- Ties the two side plates of a balancing robot together at the bottom, carries its tilt sensor, and lets cooling air in for the electronics above. The whole robot draws about 8 W, motors and servos included.
- Datum: the plate's middle; x across, y to the rear.
- Side plates: inner faces at x = ±27, 3 thick, with slots 7.25 x 3.25 at y = ±22 and a hole for an M3 screw at y = 0.
- Sloping covers in front and behind leave 75 of length.
- Sensor: board 25 x 18 with two M3 holes 18 apart along x. It should sit within 15 of the wheel axle's line at y = -17.
- Each side's screw pulls with about 67 N.
- 200 a year; pupils assemble it.

The slots in the sides ask for a plate about 3 mm thick with two tabs at each end. Laser-cut acrylic gives that in one pass. The body is 54 mm wide, so its edges set the distance between the sides, and the tabs run through to their outer faces.

At y = 0 each edge has a T-slot: a way for the M3 screw and a pocket for its nut. The nut bears on ledges of (5.5 - 3.2) x 3 = 6.9 mm², so 67 N gives about 10 MPa. Small radii at the ledges' roots keep cracks from starting there.

The length is 70 mm, which leaves 2.5 mm to each cover. The sensor's holes lie at y = -9, 8 mm from the axle's line. Behind it, three slots of 22 x 6 mm let in air through about 370 mm².

CAD program (build123d, mm):

```python
"""Floor. Carries the tilt sensor near the axle, screwed to both sides"""

from build123d import *

SHEET = 3
PLAY = 0.25                                 # tab in its slot, nut in its pocket
TAB, LEAD_IN = 7, 0.5
CORNER = 1
M3_HOLE = 3.2
M3_FLATS, M3_NUT = 5.5, 2.4
NUT_DEPTH, T_SLOT_DEPTH = 3.5, 9.5          # from the plate's edge
RELIEF = 0.6                                # radius at the root of each ledge that a nut bears on
TORSO_Y = 17
PANEL_LENGTH = 104
INSIDE = 54                                 # between the side plates
OUTSIDE_X = INSIDE / 2 + SHEET
FLOOR_LENGTH = 70
FLOOR_TABS = 44
MODULE_HOLES = 18
SENSOR_Y = 8


def tabs(length, width):
    """A strip whose two ends are tabs, with a lead-in at each corner."""
    with BuildSketch() as strip:
        Rectangle(length, width)
        chamfer(strip.vertices(), LEAD_IN)
    return strip.sketch


def t_slot(screw=M3_HOLE, nut=M3_FLATS):
    """The way of an M3 screw from an edge at x = 0, and its nut's pocket; the ledges run out in a radius."""
    with BuildSketch() as slot:
        Rectangle(2 * T_SLOT_DEPTH, screw)
        with Locations((NUT_DEPTH + (M3_NUT + PLAY) / 2, 0)):
            Rectangle(M3_NUT + PLAY, nut + PLAY)
        with Locations((NUT_DEPTH + RELIEF, 0)), GridLocations(0, nut + PLAY, 1, 2):
            Circle(RELIEF)
    return slot.sketch


def t_slot_pair(width, y=0, **sizes):
    """A T-slot in each of two edges that lie width apart."""
    with BuildSketch() as pair:
        with Locations((0, y)), PolarLocations(-width / 2, 2):
            add(t_slot(**sizes))
        Rectangle(width, 2 * PANEL_LENGTH, mode=Mode.INTERSECT)
    return pair.sketch


with BuildPart() as floor:
    with BuildSketch():
        RectangleRounded(INSIDE, FLOOR_LENGTH, CORNER)
        with GridLocations(0, FLOOR_TABS, 1, 2):
            add(tabs(2 * OUTSIDE_X, TAB))
        add(t_slot_pair(INSIDE), mode=Mode.SUBTRACT)
        with Locations((0, SENSOR_Y - TORSO_Y)), GridLocations(MODULE_HOLES, 0, 2, 1):
            Circle(M3_HOLE / 2, mode=Mode.SUBTRACT)
        # Air inlets under the boards
        with Locations((0, 18)), GridLocations(12, 0, 3, 1):
            SlotOverall(22, 6, rotation=90, mode=Mode.SUBTRACT)
    extrude(amount=SHEET / 2, both=True)

result = floor.part
```
